Body of a load wheel in a pipe rotator; 600 a year.
- Datum: the wheel's middle plane and axis.
- Outside: a polyurethane tyre, 228 mm inside, 250 outside and 50 wide, is bonded on and centred on the middle plane.
- Inside: two ball bearings, 55 mm outside and 13 wide, with their outer faces at ±30. Their outer rings turn with the wheel.
- Between the bearings runs a sleeve up to 36 mm across.
- Frame plates stand at ±35. The wheel may shift 0.95 either way.
- Load: 5.2 kN radially from the work, and 2.5 kN from a drive roller below. Work creeping lengthways pushes on the tread with up to 2.6 kN along the axis.
- Speed about 2 rpm, both ways.
- Dusty workshop with weld spatter.

Six hundred a year pay for a pattern, and the shape is mostly air, so the core is sand cast in grey iron and turned from both sides. Cutting it from solid would turn most of the slug into chips.

The 2.6 kN end thrust acts at a radius of 125 mm and bends the web with 325 N m. A 7 mm web alone would be limber, so each face has five ribs, 6 mm wide at the top, from hub to rim. They stop 4 mm below the rim's faces, clear of the turning tool. Walls have 2° of draft and 3 mm fillets for the mould.

The hub is 70 mm across and 60 long, flush with the bearings. Their seats are bored to 54.975 mm, a tight fit, because the load travels round the outer ring and would make a loose one creep. The 49 mm bore between them leaves 3 mm shoulders, which take the thrust, and clears the sleeve.

The model, in CadQuery:

```python
"""Wheel core."""

import math
import cadquery as cq

LEAD_IN = 0.5
WHEEL_W = 50
RIM_D, RIM_T, HUB_D, HUB_L = 228, 6, 70, 60
SPOKES, SPOKE_T, SPOKE_DROP, SPOKE_EDGE_R = 5, 6, 4, 2
CAST_DRAFT, CAST_R = 2, 3
WEB_T, HUB_BORE = 7, 49
WHEEL_BEARING = (30, 55, 13)  # 6006-2RS C3, 8.3 kN static: bore, outside, width
BEARING_SEAT = WHEEL_BEARING[1] - 0.025  # the middle of 55 N7, as the load goes round the outer ring


def spoke(radius, length):
    """One drafted, round-topped rib of the upper face, along +X from that radius."""
    height = WHEEL_W / 2 - SPOKE_DROP
    top = SPOKE_T / 2
    bottom = top + height * math.tan(math.radians(CAST_DRAFT))
    return (
        cq.Workplane("YZ", origin=(radius, 0, 0))
        .polyline([(-bottom, 0), (bottom, 0), (top, height), (-top, height)])
        .close()
        .extrude(length)
        .edges("|X and >Z")
        .fillet(SPOKE_EDGE_R)
    )


def wheel_casting():
    """The core before boring."""
    slope, web = math.tan(math.radians(CAST_DRAFT)), WEB_T / 2
    rim, hub, inner = WHEEL_W / 2, HUB_L / 2, RIM_D / 2 - RIM_T
    casting = (
        cq.Workplane("XZ")
        .polyline([
            (0, 0), (RIM_D / 2, 0), (RIM_D / 2, rim), (inner, rim),
            (inner - (rim - web) * slope, web), (HUB_D / 2 + (hub - web) * slope, web),
            (HUB_D / 2, hub), (0, hub),
        ])
        .close()
        .revolve(360, (0, 0), (0, 1))
    )

    root = HUB_D / 2 - CAST_R
    rib = spoke(root, inner + RIM_T / 2 - root)
    for i in range(SPOKES):
        casting = casting.union(rib.rotate((0, 0, 0), (0, 0, 1), (180 + 360 * i) / SPOKES))

    def is_floor(edge):
        return abs(edge.Center().z - web) < 0.01

    def is_rib_end(edge):
        # the only short straight edges at this height are the seams of the cones
        return web + 0.01 < edge.Center().z < rim and edge.Length() < rim and edge.geomType() != "LINE"

    return (
        casting.edges()
        .filter(lambda edge: is_floor(edge) or is_rib_end(edge))
        .fillet(CAST_R)
        .mirror("XY", union=True)
    )


result = (
    wheel_casting()
    .faces(">Z").workplane(origin=(0, 0, 0))
    .cboreHole(HUB_BORE, BEARING_SEAT, WHEEL_BEARING[2])
    .faces("<Z").workplane(origin=(0, 0, 0))
    .hole(BEARING_SEAT, WHEEL_BEARING[2])
    .faces("<Z or >Z").edges(cq.selectors.RadiusNthSelector(0))
    .chamfer(LEAD_IN)
)
```
